This cover keeps dust and fingers off a motor's optical encoder, and comes off for repairs; 3,000 are needed a year. Heights count from the motor's end plate, which reaches 95 °C, and positions from the shaft's axis. The floor below is 1.6 mm thick, with an outline of 15 mm radius that runs into a square end at y = 26, and a rim 1.6 mm inside that outline. The board's top lies at 5.2 mm. Two M2 × 10 screws at (±10.2, 12.5) pass through board and floor into the end plate, and must also clamp the board. A glass disc, 22 mm across, turns at 7.5 to 8.5 mm, and its 14 mm hub reaches 14.5. A cable header near the square end reaches 11.2 mm. Its flat cable, 12.7 × 0.9 mm, leaves through that end centred at 8.7 mm, over a tongue on the floor 13.3 mm wide. Total height may be 20 mm.

Two short screws have to hold both cover and board, so the screw heads must sit low. I sink them in wells whose 1.1 mm floors rest on the board. The heads then bear at 6.3 mm, and a 10 mm screw still gets 3.7 mm of thread in the end plate. The cover's rim stops at 1.9 mm, 0.3 above the floor, so the clamping force goes through the board and not the rim.

It is moulded in PBT-GF30, which stays stiff at 95 °C. Walls and roof are 1.5 mm, with 1° of draft. The wells are oval toward the outside, which cores the side walls where they would otherwise be thick. They pass the turning disc with about 1.5 mm to spare.

The roof's inside lies at 16.5 mm, 2 above the hub. A gap in the square end runs up from the rim to 9.15 mm, the cable's upper face, so the cover drops over the cable with its plug on.

The part in FreeCAD (millimetres):

```python
"""Encoder cover."""

import math
import FreeCAD as App
import Part
from FreeCAD import Vector

ENCODER_W = 30
ENCODER_TOP = 26
ENCODER_H = 18
ENCODER_R = 2
ENCODER_WALL = 1.5
ENCODER_DRAFT = 1
MOULD_R = 0.4  # inside corners
BASE_T = 1.6
COVER_RIM = BASE_T + 0.3  # clear of the base, so that the screws clamp the cover's wells on the board
BOARD_SEAT = 3.6
BOARD_T = 1.6
BOARD_TOP = BOARD_SEAT + BOARD_T
M2_CLEAR = 2.2
COVER_SCREWS = [(x * 10.2, 12.5) for x in (-1, 1)]
WELL_D, WELL_OVAL, WELL_WALL = 4.5, 0.9, 1.1
FLAT_EXIT = BOARD_TOP + 3.5
FLAT_W, FLAT_T = 12.7, 0.9
UP = Vector(0, 0, 1)


def lean(depth, draft):
    return depth * math.tan(math.radians(draft))


def posts(places, diameter, start, length, draft=0):
    """Round posts that have their diameter at z = start, and taper along their length."""
    shapes = []
    for x, y in places:
        post = Part.makeCone(diameter / 2, diameter / 2 - lean(length, draft), length, Vector(x, y, start))
        if x < 0:  # keep the seam on the outer side, within the wall
            post.rotate(Vector(x, y, 0), UP, 180)
        shapes.append(post)
    return shapes


def encoder_outline(inset, z=0):
    """Round about the shaft and square at the cable's end."""
    half = ENCODER_W / 2 - inset
    top = ENCODER_TOP - inset
    r = max(ENCODER_R - inset, 0.5)
    return Part.Wire([
        Part.makeCircle(half, Vector(0, 0, z), UP, 180, 360),
        Part.makeLine(Vector(half, 0, z), Vector(half, top - r, z)),
        Part.makeCircle(r, Vector(half - r, top - r, z), UP, 0, 90),
        Part.makeLine(Vector(half - r, top, z), Vector(r - half, top, z)),
        Part.makeCircle(r, Vector(r - half, top - r, z), UP, 90, 180),
        Part.makeLine(Vector(-half, top - r, z), Vector(-half, 0, z)),
    ])


def encoder_prism(inset, start, end, draft=ENCODER_DRAFT):
    outlines = [encoder_outline(inset, start), encoder_outline(inset + lean(abs(end - start), draft), end)]
    return Part.makeLoft(outlines, True, True)


def fillet_top(shape, z, radius):
    return shape.makeFillet(radius, [e for e in shape.Edges if abs(e.CenterOfMass.z - z) < 0.01])


def cable_gate(top):
    """The gap in the wall at the cover's square end, from the rim up to z = top."""
    half, low = FLAT_W / 2 + 0.4, BASE_T
    y = ENCODER_TOP + 1
    points = [(-half, low), (half, low), (half - lean(top - low, 2), top), (lean(top - low, 2) - half, top)]
    outline = Part.makePolygon([Vector(x, y, z) for x, z in points + points[:1]])
    return Part.Face(outline).extrude(Vector(0, -(ENCODER_WALL + 2), 0))


def well_outline(x, y, r, z):
    half = WELL_OVAL / 2
    return Part.Wire([
        Part.makeCircle(r, Vector(x + half, y, z), UP, -90, 90),
        Part.makeLine(Vector(x + half, y + r, z), Vector(x - half, y + r, z)),
        Part.makeCircle(r, Vector(x - half, y, z), UP, 90, 270),
        Part.makeLine(Vector(x - half, y - r, z), Vector(x + half, y - r, z)),
    ])


def encoder_cover_blank():
    """The cover's outside, with the wells for its screws."""
    blank = fillet_top(encoder_prism(0, COVER_RIM, ENCODER_H), ENCODER_H, 1)
    floor = BOARD_TOP + WELL_WALL
    for x, y in COVER_SCREWS:  # oval, so that they core the side walls
        x += math.copysign(WELL_OVAL / 2, x)
        well = Part.makeLoft([
            well_outline(x, y, WELL_D / 2, floor),
            well_outline(x, y, WELL_D / 2 + lean(ENCODER_H, ENCODER_DRAFT / 2), floor + ENCODER_H),
        ], True, True)
        blank = blank.cut(well)
    return blank


roof = ENCODER_H - ENCODER_WALL
room = fillet_top(encoder_prism(ENCODER_WALL, COVER_RIM, roof), roof, MOULD_R)
for post in posts(COVER_SCREWS, WELL_D + 2 * WELL_WALL + 0.4, BOARD_TOP, roof, -ENCODER_DRAFT / 2):
    room = room.cut(post)

cover = encoder_cover_blank().cut(room)
cover = cover.cut(cable_gate(FLAT_EXIT + FLAT_T / 2))
for x, y in COVER_SCREWS:
    cover = cover.cut(Part.makeCylinder(M2_CLEAR / 2, ENCODER_H, Vector(x, y, 0)))

result = cover.removeSplitter()
Part.show(result)
```
